The fixed core of a drone's outrunner motor carries the stator and the rotor's bearings. Heights are from the mounting face.

- Mount: four M3 screws from below on a 25 mm circle, at 45° to the arm, reaching 3.5 mm in. The seat is 39 mm across, with an 8 mm hole in the middle and two 5 mm vents, 13.5 mm from the middle and square to the arm.
- Wound stator: 12 mm bore, 40 mm outside, 8 mm high, starting at 7.5 mm. Its wire links hang down to 5.3 mm.
- Two bearings, 4 × 9 × 4 mm, at 1.5 to 5.5 mm and 14 to 18 mm. Upward thrust acts on the lower one.
- A 7 mm clip turns below the lower bearing.
- The rotor's ring, 44.4 mm outside, starts at 6 mm.
- Three 2.2 mm leads leave toward the arm.
- Loads: 23 N thrust, 0.75 N m torque, 1.2 N m tilting.
- Cooled by air flowing through; outdoors, dry.
- 800 a year.

The air gap depends on the bearings and the stator sharing one axis, so a single piece carries all three. It is turned from 6061-T6, which also leads heat out of the stator.

The stator is glued on an 11.96 mm post and rests on a 15 mm hub at 7.5 mm. The bearings press into 8.99 mm seats at each end of the bore, with retaining compound, since 80 °C of warming takes up nearly all of the 0.01 mm press. Between them the bore narrows to 7.6 mm, and this step takes the thrust from the lower bearing. Their middles are 12.5 mm apart, so 1.2 N m of tilting makes 96 N on each. The post's wall is 1.5 mm at the upper seat. Tilting bends it with about 10 MPa and the press stretches it with about 50 MPa, against a yield strength of some 275 MPa.

The disc is 40 mm across and 4 mm thick, enough for 3.5 mm of M3 thread, and stays below the wire links. Its four spokes carry the screws. Of the windows between them, two take air from the seat's vents, and one opens to the rim for the leads. The seat covers the rest, so most air enters through the 2 mm gap between the disc and the rotor's ring. A 17 mm recess below houses the clip.

The part in CadQuery (millimetres):

```python
"""Motor base."""

from math import cos, radians, sin, sqrt
import cadquery as cq

BREAK = 0.3  # edge break and lead-in chamfer
DIAGONALS = (225, 315, 45, 135)
MOTOR_PCD = 25
BASE_D, BASE_T, BASE_HUB_D, BASE_SPOKE, BASE_VENT_R, LEAD_NOTCH_W = 40, 4, 15, 7, (10, 17.5), 8
POST_H, POST_BORE, CLIP_ROOM = 18, 7.6, (17, 1.5)
BEARING_D = 9
BEARING_W = 4
GLUE_GAP, BEARING_PRESS = 0.04, 0.01  # on diameter
STATOR_BORE = 12
STATOR_Z = 7.5
VENT_R = 1.6


def turned_by(angle, x, y):
    return x * cos(radians(angle)) - y * sin(radians(angle)), x * sin(radians(angle)) + y * cos(radians(angle))


def motor_holes():
    return [turned_by(angle, MOTOR_PCD / 2, 0) for angle in DIAGONALS]


def vents(count, radii, spoke, first):
    """Windows between radial spokes; the first spoke lies at the given angle."""
    half = 180 / count
    (xi, yi), (xo, yo) = [turned_by(half, sqrt(r**2 - (spoke / 2) ** 2), -spoke / 2) for r in radii]
    window = (
        cq.Workplane("XY")
        .moveTo(xi, -yi)
        .lineTo(xo, -yo)
        .threePointArc((radii[1], 0), (xo, yo))
        .lineTo(xi, yi)
        .threePointArc((radii[0], 0), (xi, -yi))
        .close()
        .extrude(BASE_T)
        .edges("|Z")
        .fillet(VENT_R)
    )
    windows = cq.Workplane("XY")
    for i in range(count):
        windows = windows.add(window.rotate((0, 0, 0), (0, 0, 1), first + half + i * 360 / count))
    return windows.combine()


def base_vents():
    """Three windows, two of them over the seat's vents, and a fourth that opens to the rim for the leads."""
    notch = (
        cq.Workplane("XY")
        .center(-BASE_D / 2, 0)
        .rect(BASE_D / 2 - BASE_VENT_R[0], LEAD_NOTCH_W)
        .extrude(BASE_T)
    )
    return vents(4, BASE_VENT_R, BASE_SPOKE, 45).union(notch)


def base_profile():
    """Corners (radius, z) from the mounting face to the top of the stator post."""
    post = (STATOR_BORE - GLUE_GAP) / 2
    return [(BASE_D / 2 - BREAK, 0), (BASE_D / 2, BREAK), (BASE_D / 2, BASE_T), (BASE_HUB_D / 2, BASE_T), (BASE_HUB_D / 2, STATOR_Z), (post, STATOR_Z),
            (post, POST_H - BREAK), (post - BREAK, POST_H)]


def base_bores():
    """The upper and the lower bearing seat, each from its mouth inward."""
    seat, clip_r, low = (BEARING_D - BEARING_PRESS) / 2, CLIP_ROOM[0] / 2, CLIP_ROOM[1]
    return ([(seat + BREAK, POST_H), (seat, POST_H - BREAK), (seat, POST_H - BEARING_W), (POST_BORE / 2, POST_H - BEARING_W)],
            [(clip_r, 0), (clip_r, low), (seat + BREAK, low), (seat, low + BREAK), (seat, low + BEARING_W), (POST_BORE / 2, low + BEARING_W)])


upper, lower = base_bores()
base = (
    cq.Workplane("XZ")
    .polyline([*base_profile(), *upper, *reversed(lower)])
    .close()
    .revolve(360, (0, 0, 0), (0, 1, 0))
    .cut(base_vents())
    .cut(cq.Workplane("XY").pushPoints(motor_holes()).circle(3 / 2).extrude(BASE_T))
)

result = base
```
